This is the lower edge of a floor robot's front bumper, radius 150, and it guides the whole bumper 4 mm back when struck (0.08 J). Positions are from the robot's centre, y forward, z from the floor. The upper shell offers six bosses for 2.2 screws, ending at z 45.2, at (±86.4, 110.6), (±29.2, 137.2) and (±139.5, 14.7); a 1.2 circuit board lies under the first four. Fixed sleeves of 7.6 diameter stand at (±35, 119), with 2.9 free under their flanges from z 20.9. Return springs, 4.4 inside, push forward from ribs at y 98.5, notched 4 wide. Switch plungers point outward at radius 142.3, z 39.5, 39° from the x axis; rubber pads do at radius 140, z 21.5 to 29.5, 66° from it. Guides at (±137, −5.5) leave z 20.8 to 30.3 free. Inside the flanks, wheel housings reach out to radius 142.4, 20° from the x axis, and cliff sensors to 141.9, 27° from it. Yearly need: 100,000.

One moulding has to be bumper edge, slide and switch actuator, so I make it in PC-ABS, which is tough, and part the mould at the bead's belly, z 26.5.

Two arms, 13 wide and 2.6 thick, reach back to the sleeves. Their slots are 11.7 long: sleeve, 4 mm of travel and 0.1 of play. Each arm ends in a tongue 2.4 wide, which carries the spring and passes the rib's notch. Behind the bead's ends, though, the robot's fixed rim is only 3.97 away at z 21, so they strike it 0.03 short of the 4 mm: both ends must be cut back by 0.3.

A rib at radius 143 ties arms and front wells to the bead and meets the rubber pads. Paddles 12 wide rise from it to z 42.5, past the plungers. At the flanks, fins from z 21 to 30 run in the guides and keep the long ends from drooping.

Six hollow wells take the screws from below. Four end at z 44 and clamp the board; the other two reach z 45.2 and meet the shell directly.

CAD program (CadQuery, mm):

```python
"""Bumper strip."""

import math
import cadquery as cq

SIDES = (1, -1)  # right, left


def polar(radius, angle):
    return radius * math.cos(math.radians(angle)), radius * math.sin(math.radians(angle))


def both(*points):
    """All the points on the right, then their twins on the left."""
    return [(side * x, y) for side in SIDES for x, y in points]


WALL = 2
THIN = 1.6
DRAFT = 1
STEEP = 0.7
SMALL_CLEAR = 2.4
RADIUS = 150
RIM_Z = 21
BELLY_Z = 26.5
SPLIT_Z = 32
BEAD = [(147.5, RIM_Z), (RADIUS - 0.3, 23), (RADIUS, BELLY_Z), (RADIUS - 0.2, 30.6), (148.6, SPLIT_Z), (147.6, SPLIT_Z), (147.4, 24.5)]
SEAM = 4.5  # gap between the bumper and the robot's fixed rear at z 46; draft narrows it to 3.97 at z 21
STRIP_R = 143
SMALL_BOARD_T = 1.2
BUMP = 4
ARM_X = 35
ARM_POST_Y = 119
ARM_END = 112.5
TONGUE_END = 95
ARM_Z = RIM_Z
ARM_T = 2.6
ARM_W = 13
SLEEVE_D = 7.6
BUMP_ANGLE = 39
PADDLE_W = 12
PADDLE_TOP = 42.5
FIN, FIN_TOP = (137.3, -5.5), 30  # a fin at each end of the bumper slides between chassis and fixed rear shell
SENSOR_BOARD_Z = 44
BUMPER_SCREW_R = 140.3
BOARD_WELLS, END_WELLS = both(polar(BUMPER_SCREW_R, 52), polar(BUMPER_SCREW_R, 78)), both(polar(BUMPER_SCREW_R, 6))
LIP_Z = SPLIT_Z - 2.5
STRIP_WELLS = [(BOARD_WELLS, SENSOR_BOARD_Z), (END_WELLS, SENSOR_BOARD_Z + SMALL_BOARD_T)]


def level(z):
    return cq.Workplane("XY", origin=(0, 0, z))


def posts(points, diameter, z0, z1, draft=DRAFT):
    """Round posts from z0 to z1, of that diameter at z1."""
    root = diameter / 2 + (z1 - z0) * math.tan(math.radians(draft))
    return level(z0).pushPoints(points).circle(root).extrude(z1 - z0, taper=draft)


top, half = ARM_Z + ARM_T, ARM_W / 2

# ties the front wells, the paddles and the arms to the bead
rib = (
    cq.Workplane("XZ")
    .polyline([(STRIP_R, top), (STRIP_R + WALL, top), (STRIP_R + WALL - 0.1, LIP_Z - 0.5), (STRIP_R + 0.1, LIP_Z - 0.5)])
    .close()
    .revolve(360, (0, 0, 0), (0, 1, 0))
    .intersect(
        level(ARM_Z)
        .polyline([(0, 0), polar(300, BUMP_ANGLE), polar(300, 180 - BUMP_ANGLE)])
        .close()
        .extrude(SPLIT_Z - ARM_Z, taper=DRAFT)
    )
)

# lets the flanks swing in past the wheel housings and cliff sensors
relief = (
    level(ARM_Z)
    .lineTo(*polar(STRIP_R + 2.6, 12))
    .threePointArc(polar(STRIP_R + 2.6, 22.5), polar(STRIP_R + 2.6, 33))
    .close()
    .extrude(ARM_T)
)

# What is taken from the whole ring to leave its front
seam_y = SEAM / 2 + 0.3
beyond_seam = (
    cq.Workplane("YZ")
    .polyline([(seam_y, 75), (-200, 75), (-200, 15), (seam_y - 60 * math.tan(math.radians(0.6)), 15)])
    .close()
    .extrude(200, both=True)
)

profile = (
    cq.Sketch()
    .polygon([(STRIP_R, ARM_Z), *BEAD, (146.4, top), (STRIP_R, top), (STRIP_R, ARM_Z)])
    .vertices(cq.selectors.NearestToPointSelector((*BEAD[1], 0)))
    .fillet(3)
    .reset()
    .vertices(cq.selectors.NearestToPointSelector((*BEAD[3], 0)))
    .fillet(2)
    .reset()
)
part = (
    cq.Workplane("XZ")
    .placeSketch(profile)
    .revolve(360, (0, 0, 0), (0, 1, 0))
    .cut(beyond_seam)
    .cut(relief)
    .cut(relief.mirror("YZ"))
    .union(rib)
)

# Slotted arms, each with a tongue that carries a spring; fins; paddles that press the switches
arm = (
    level(ARM_Z)
    .polyline([(ARM_X - half, ARM_END), (ARM_X + half, ARM_END), (ARM_X + half, 138.5), (ARM_X - half, 141.5)])
    .close()
    .extrude(ARM_T)
    .edges("|Z and <Y")
    .fillet(1)
)
tongue = (
    level(ARM_Z)
    .center(ARM_X, (TONGUE_END + ARM_END + 1) / 2)
    .rect(2.4, ARM_END + 1 - TONGUE_END)
    .extrude(ARM_T)
    .edges("|Z")
    .fillet(0.5)
)
slot = (
    level(ARM_Z)
    .center(ARM_X, ARM_POST_Y + BUMP / 2)
    .slot2D(BUMP + SLEEVE_D + 0.1, SLEEVE_D + 0.3, 90)
    .extrude(ARM_T)
)
arm = arm.union(tongue).cut(slot)

fin_y0, fin_y1 = FIN[1] - 5.5, END_WELLS[0][1]
fin = (
    cq.Workplane("XY", origin=(FIN[0], (fin_y0 + fin_y1) / 2, ARM_Z))
    .placeSketch(cq.Sketch().rect(2.6, fin_y1 - fin_y0).vertices().fillet(0.8))
    .extrude(FIN_TOP - ARM_Z, taper=0.5)
)
paddle = (
    level(ARM_Z)
    .center(STRIP_R + 1, 0)
    .rect(2.4, PADDLE_W)
    .extrude(PADDLE_TOP - ARM_Z, taper=0.5)
    .rotate((0, 0, 0), (0, 0, 1), BUMP_ANGLE)
)
for feature in (arm, fin, paddle):
    part = part.union(feature).union(feature.mirror("YZ"))

for points, height in STRIP_WELLS:
    part = (
        part.union(posts(points, 7.6, ARM_Z, height, STEEP))
        .cut(level(ARM_Z).pushPoints(points).circle(SMALL_CLEAR / 2).extrude(height - ARM_Z))
        .cut(posts(points, 4.8, ARM_Z - 1, height - THIN, STEEP))
    )

result = part
```
